The rear axle beam of a survey rover rocks about a lengthwise pin, and this part ends its swing on one side. It is carried by the frame's cross beam, a 60 × 60 mm steel box section with 3 mm walls and 4.5 mm corners. From that beam's lower front edge, the axle beam's middle lies 170 mm to the rear, with its underside at the same height. A rubber buffer, 50 mm across and 20 mm thick, hangs there, 250 mm to the side of the pin. It must be stopped after 4° of swing, when it has dropped 17.5 mm, and then pushes down with up to 4.3 kN. A sheet just below the cross beam leaves a slot 29 mm wide. The part works in spray and grit; ten are needed a year.

The load sits 140 mm behind the middle of the cross beam, so this is a short bracket in bending. I cut it by laser from 15 mm S355, which welds to the beam and passes the 29 mm slot with 7 mm to spare on each side.

The stop face lies 20 + 17.5 = 37.5 mm below the beams' underside and runs 5 mm past the buffer's far edge. The welded edge is 48 mm long and ends close to both upright walls of the box, where the thin section is stiffest. The plate's stress there is 4300 × 140 / 5760 + 6 = 111 MPa. Where the arm begins it is still about 43 mm deep, and 4300 × 90 / 4540 gives 85 MPa. The weld is thinner than the plate and works harder: a fillet with a 2.5 mm throat, which suits the 3 mm wall, must run all round the edge, ends included. It then sees 4300 × 140 / 3720 + 14 = 176 MPa, against some 240 MPa allowed for fillets on S355. The box's rear upright wall is pulled with 4300 × 168.5 / 57 = 12.7 kN, which over some 30 mm of its length makes 141 MPa.

The price of a plain plate is a narrow contact: 15 × 50 mm puts 5.7 MPa on the rubber, which has to be tested.

CAD program (build123d, mm):

```python
"""Stop horn, drawn lying flat: x runs to the rear from the cross beam's lower front edge, y upward, z across."""

import math
from build123d import *

WHEELBASE = 1250
BEAM = 60
ROCK = 4
HORN_Y = 250
HORN_T = 15
HORN_H = 45
ROCK_BUFFER = (50, 20)
HORN_DROP = ROCK_BUFFER[1] + round(HORN_Y * math.tan(math.radians(ROCK)), 1)
SKIN = 2
REAR_X = 520
SHIM = (40, 30, 3)


def outline(points, plane=Plane.XY):
    """A polygon; a third number rounds that corner."""
    points = list(points)
    if sum(a[0] * b[1] - b[0] * a[1] for a, b in zip(points, points[1:] + points[:1])) < 0:
        points.reverse()
    with BuildSketch(plane) as sketch:
        Polygon(*[p[:2] for p in points], align=None)
        for x, y, radius in [p for p in points if len(p) == 3]:
            fillet(sketch.vertices().sort_by_distance((x, y, 0))[0], radius)
    return sketch.sketch


RAIL_TO = REAR_X - SKIN - SHIM[2]

reach, bottom = WHEELBASE / 2 - RAIL_TO + BEAM + ROCK_BUFFER[0] / 2 + 5, -HORN_DROP - HORN_H
with BuildPart() as horn:
    extrude(outline([(6, 0), (BEAM - 6, 0), (BEAM + 20, -HORN_DROP, 12), (reach, -HORN_DROP, 3), (reach, bottom + 12, 6), (BEAM - 10, bottom, 20), (6, -24, 12)]), HORN_T)

result = horn.part
```
